A small camera looks straight down through a flat steel housing and needs a rigid stand behind it. Take the lens axis and the housing's top as datum. The camera is 32 mm wide, and its rear face stands 18 mm behind the axis from 73 to 95.5 mm up, with M3 threads 6.5 mm either side of the middle at 89. Its USB plug enters that face at 78 and needs 13 x 9 mm. Below the camera hangs a zoom lens, 42.6 mm across its ring screws, whose rings are turned by hand with up to 0.1 N m. The housing offers M3 fixings 47 and 86 mm behind the axis, 24.5 either side. The cable drops through a grommet of 24 mm diameter, 66 mm behind. Camera and lens together weigh 0.19 kg.

The lens must stay free for the fingers, so the stand rises behind it and holds the camera by its back. I fold it from one 1.52 mm sheet of DC01: a face for the camera, two cheeks running back and down, and a foot turned out from each cheek. It is laser-cut, bent feet first, then cheeks, and powder-coated black.

The cheeks are 67 mm deep near the foot and taper to 17.5 mm at the top, which makes them stiff against the twist of the rings. Beside the lens they start 25 mm behind the axis, 3.7 mm clear of its ring screws.

Outside the bracket is 32 mm wide, like the camera. Inside, 29 mm remain, so the grommet and cable sit between the cheeks. The feet reach 31 mm either side and take four screws in 3.4 mm holes. A notch 13 mm wide in the face's lower edge passes the plug.

The part in CadQuery (millimetres):

```python
"""Camera bracket. The lens axis is at x = 193, y = 0, the housing's top at z = 524; x runs to the rear."""

import cadquery as cq

TOP = 502
COVER_T = 1.52  # thickness of the sheet; every bend has one thickness inside
AXIS = 193  # optical axis, on the middle plane
CLEAR = {3: 3.4, 4: 4.5, 5: 5.5}
HOUSING_H = 22
DECK = TOP + HOUSING_H
CAMERA_L = 36
CAMERA_W = 32
CAMERA_Z = (597, 619.5)
BRACKET_TOP = 618.5
NOSE = AXIS + CAMERA_L / 2
BRACKET_FOOT, BRACKET_W, THROAT, SHOULDER_X, HEEL_Z = (231, 285), 62, 218, 228.5, 530.5
WEB = [(NOSE + 2 * COVER_T, CAMERA_Z[0]), (THROAT, CAMERA_Z[0]), (THROAT, DECK + 2 * COVER_T), (BRACKET_FOOT[1], DECK + 2 * COVER_T),
       (BRACKET_FOOT[1], HEEL_Z), (SHOULDER_X, BRACKET_TOP), (NOSE + 2 * COVER_T, BRACKET_TOP)]
CAMERA_PLUG_Z = 602
CAMERA_PLUG_CUT = (13, 11)

BRACKET_SCREWS = [(x, y) for x in (240, 279) for y in (-24.5, 24.5)]
CAMERA_SCREWS = [(y, 613) for y in (-6.5, 6.5)]

t, half = COVER_T, CAMERA_W / 2
face_h = BRACKET_TOP - CAMERA_Z[0]
foot_l = BRACKET_FOOT[1] - BRACKET_FOOT[0]

# Face behind the camera, bent back at both sides
inside = (
    cq.Workplane("XY", origin=(NOSE + t, 0, CAMERA_Z[0]))
    .box(THROAT - NOSE, CAMERA_W - 2 * t, face_h, centered=(False, True, False))
    .edges("|Z and <X")
    .fillet(t)
)
face = (
    cq.Workplane("XY", origin=(NOSE, 0, CAMERA_Z[0]))
    .box(THROAT - NOSE, CAMERA_W, face_h, centered=(False, True, False))
    .edges("|Z and <X")
    .fillet(2 * t)
    .cut(inside)
)

# One side: web and the foot bent outwards from it
web = cq.Workplane("XZ", origin=(0, half, 0)).polyline(WEB).close().extrude(t)
foot_x = sum(BRACKET_FOOT) / 2
foot = (
    cq.Workplane("YZ", origin=(BRACKET_FOOT[0], 0, 0))
    .polyline([
        (half - t, HEEL_Z), (half - t, DECK), (BRACKET_W / 2, DECK),
        (BRACKET_W / 2, DECK + t), (half, DECK + t), (half, HEEL_Z),
    ])
    .close()
    .extrude(foot_l)
    .edges(cq.selectors.NearestToPointSelector((foot_x, half - t, DECK)))
    .fillet(2 * t)
    .edges(cq.selectors.NearestToPointSelector((foot_x, half, DECK + t)))
    .fillet(t)
)
side = web.union(foot)
bracket = face.union(side).union(side.mirror("XZ"))

# Plug opening and screw holes
plug = (
    cq.Workplane("YZ", origin=(NOSE, 0, 0))
    .center(0, CAMERA_PLUG_Z - 1)
    .rect(*CAMERA_PLUG_CUT)
    .extrude(t)
)
camera_holes = (
    cq.Workplane("YZ", origin=(NOSE, 0, 0))
    .pushPoints(CAMERA_SCREWS)
    .circle(CLEAR[3] / 2)
    .extrude(t)
)
foot_holes = (
    cq.Workplane("XY", origin=(0, 0, DECK))
    .pushPoints(BRACKET_SCREWS)
    .circle(CLEAR[3] / 2)
    .extrude(t)
)

result = bracket.cut(plug).cut(camera_holes).cut(foot_holes)
```
